We need 20,000 a year of the pin that carries the pilot signal in a charging plug. The station's 3 mm contact takes it. When the plug is pulled, it must part at least 3 mm before the power pins, whose tips stand 31 mm ahead of the datum.

The datum is the seat in the plastic nose. A 4.55 mm hole runs 6 mm forward from it, then opens into a wide bore. A retainer plate lies 2 mm behind the seat and keeps the pin from being pushed back. A circuit board, 1.6 mm thick with a 1.7 mm hole, has its front face 7 mm behind the seat, and the pin is soldered there.

Rain in the bore must not get past the pin. The current is under 20 mA.

The tip stands 27 ahead of the seat, 4 short of the power pins, so the pilot breaks first with 1 mm to spare. It is tapered to find the contact.

Nothing is crimped here, so free-cutting C360 brass suits, turned from bar and silver plated for the contact. A collar 6 across and 2 thick fills the space between seat and retainer and holds the pin both ways.

In the 4.55 hole runs a 4.35 land with a 3 mm groove for a 3 × 1 O-ring. The gap is (4.55 − 3) / 2 = 0.775, which squeezes the cord 22%. The tail is 1.5 across and ends 10 behind the seat, 1.4 past the board, enough for a solder fillet.

The part in CadQuery (millimetres):

```python
"""Control pin."""

import cadquery as cq

BORE_DEPTH = 29
PIN_SEAT = 35
COLLAR = 2
PIN_BACK = 4
CP_SHORT = 4
GROOVE_AT = 3
PILOT_PIN = (3, 4.35, 3, 1.3, 6, 1.5, 8)


def turned(profile):
    """A body of revolution about z from (radius, z) corners."""
    return cq.Workplane("XZ").polyline(profile).close().revolve(360, (0, 0), (0, 1))


def pin_profile(sizes, short=0):
    """From the tip to the tail's end; z = 0 is the collar's front face."""
    pin, land, groove, width, collar, tail, length = sizes
    tip, floor, lead = PIN_SEAT - PIN_BACK - short, PIN_SEAT - BORE_DEPTH, pin / 8
    return [(pin / 2 - lead, tip), (pin / 2, tip - 2 * lead), (pin / 2, floor), (land / 2 - 0.2, floor), (land / 2, floor - 0.4),
            (land / 2, GROOVE_AT + width / 2), (groove / 2, GROOVE_AT + width / 2), (groove / 2, GROOVE_AT - width / 2), (land / 2, GROOVE_AT - width / 2),
            (land / 2, 0), (collar / 2, 0), (collar / 2, -COLLAR), (tail / 2, -COLLAR), (tail / 2, -COLLAR - length + 0.2), (tail / 2 - 0.2, -COLLAR - length)]


sizes = PILOT_PIN
short = CP_SHORT

profile = pin_profile(sizes, short)
tip, end = profile[0][1], profile[-1][1]
pin = turned([(0, tip), *profile, (0, end)])

result = pin
```
